Our towed body's plastic fairing splits level with the hull's axis. Design the member along one side of that split that holds the shells' edges; we need two a year.

Outline to follow (x forward, y outboard), from the nose at (1142, 0): arcs R200 through 40°, R420 through 25°, R755 through 25°; straight to x = -100; R2600 through 18°; straight; back through 18° at R900; neck at y = 93, ending at x = -1425.

M6 shell screws stand 14 mm inside the outline, or 15.5 where x is beyond ±1000. From above, square in from the outline at x = 1054, 620, 40, -65, -505, -1030. From below: 1078, 590, -35, -550, -1085.

Steel cross frames carry it at x = 640, 281.5, -118.5, -590 and -1200; the first four step up 44 mm inside the outline. A crew handle may pull 1 kN outward between frames that leave 464 mm clear. Sea water.

The member has to be a true edge for the shells, a row of threads and a beam between frames. One flat plate does all three, so I cut it by laser from 8 mm stainless steel 316, which also welds to the steel frames.

Its outer edge is the hull's outline itself. The inner edge runs 40 mm inside it, which leaves 4 mm to the frames' steps; at x = -590, where the outline slants across the 8 mm thick frame, the gap narrows to 2.5 mm.

Taken as simply supported, the 1 kN pull gives 1,000 × 464 / 4 = 116 N·m. On the 40 × 8 section less a 6 mm hole, about 1,920 mm³, that is 60 MPa.

All eleven M6 threads go straight through, with 8 mm of engagement. Upper and lower screws are staggered, so each has its own hole. They are drilled and tapped after the frame is welded, when heat can no longer move them.

The part in build123d (millimetres):

```python
"""Rail."""

import functools
import math
from build123d import *

HULL_R, NECK_R = 310, 93
NOSE_X, SHOULDER_X, NECK_X = 1142, -100, -1425
NOSE_ARCS = ((200, 40), (420, 25))  # radius and turn
TAIL_R, TAIL_ANGLE, FLARE_R = 2600, 18, 900
POCKET_IN, END_POCKET_IN, END_POCKETS_X = 14, 15.5, 1000  # from the skin to the screw; more at nose and tail, where the shell slides askew to its wall
FORE_POCKETS, AFT_POCKETS, BELLY_POCKETS = (1054, 620, 40), (-65, -505, -1030), (1078, 590, -35, -550, -1085)
RAIL_T = 8
RAIL_W = 40


def sin(a):
    return math.sin(math.radians(a))


def cos(a):
    return math.cos(math.radians(a))


def polar(r, a, centre=(0, 0)):
    return (centre[0] + r * cos(a), centre[1] + r * sin(a))


def holes(places, d):
    with Locations(*places):
        Circle(d / 2, mode=Mode.SUBTRACT)


def along(run, share, inset=0):
    start, normal, size, turn = run
    if turn:
        radius = math.copysign(size, turn)
        return polar(radius - inset, normal + turn * share, polar(-radius, normal, start))
    return polar(-inset, normal, polar(size * share, normal + 90, start))


@functools.cache
def hull_runs():
    """The hull's outline from nose to neck, as (start, normal there, radius or length, turn); a straight has no turn."""
    runs, at, normal = [], (NOSE_X, 0), 0

    def go(size, turn=0):
        nonlocal at, normal
        runs.append((at, normal, size, turn))
        at, normal = along(runs[-1], 1), normal + turn

    for radius, turn in NOSE_ARCS:
        go(radius, turn)
    go((HULL_R - at[1]) / (1 - sin(normal)), 90 - normal)
    go(at[0] - SHOULDER_X)
    go(TAIL_R, TAIL_ANGLE)
    go((at[1] - NECK_R - FLARE_R * (1 - cos(TAIL_ANGLE))) / sin(TAIL_ANGLE))
    go(FLARE_R, -TAIL_ANGLE)
    go(at[0] - NECK_X)
    return runs


def station(x, inset=0):
    """The point that lies inset inside the hull's outline at x, and the outline's normal: (x, y, degrees)."""
    run = next(r for r in hull_runs() if along(r, 1)[0] <= x + 1e-6)
    start, normal, size, turn = run
    if turn:
        share = (math.degrees(math.acos(cos(normal) + (x - start[0]) / math.copysign(size, turn))) - normal) / turn
    else:
        share = (start[0] - x) / (size * sin(normal))
    return (*along(run, share, inset), normal + turn * share)


def draw_outline(inset, past=0):
    """Draws the hull's outline from the nose to past the neck's end, and gives its two ends."""
    *runs, neck = hull_runs()
    for run in runs:
        start, middle, end = (along(run, share, inset) for share in (0, 0.5, 1))
        if run[3]:
            ThreePointArc(start, middle, end)
        else:
            Line(start, end)
    end = (NECK_X - past, NECK_R - inset)
    Line(along(neck, 0, inset), end)
    return (NOSE_X - inset, 0), end


def pocket_in(x):
    return END_POCKET_IN if abs(x) > END_POCKETS_X else POCKET_IN


RAIL_HOLES = [station(x, pocket_in(x))[:2] for x in FORE_POCKETS + AFT_POCKETS + BELLY_POCKETS]

with BuildPart() as p:
    with BuildSketch():
        with BuildLine():
            for outer, inner in zip(draw_outline(0), draw_outline(RAIL_W)):
                Line(outer, inner)
        make_face()
        holes(RAIL_HOLES, 6)
    extrude(amount=RAIL_T / 2, both=True)

result = p.part
```
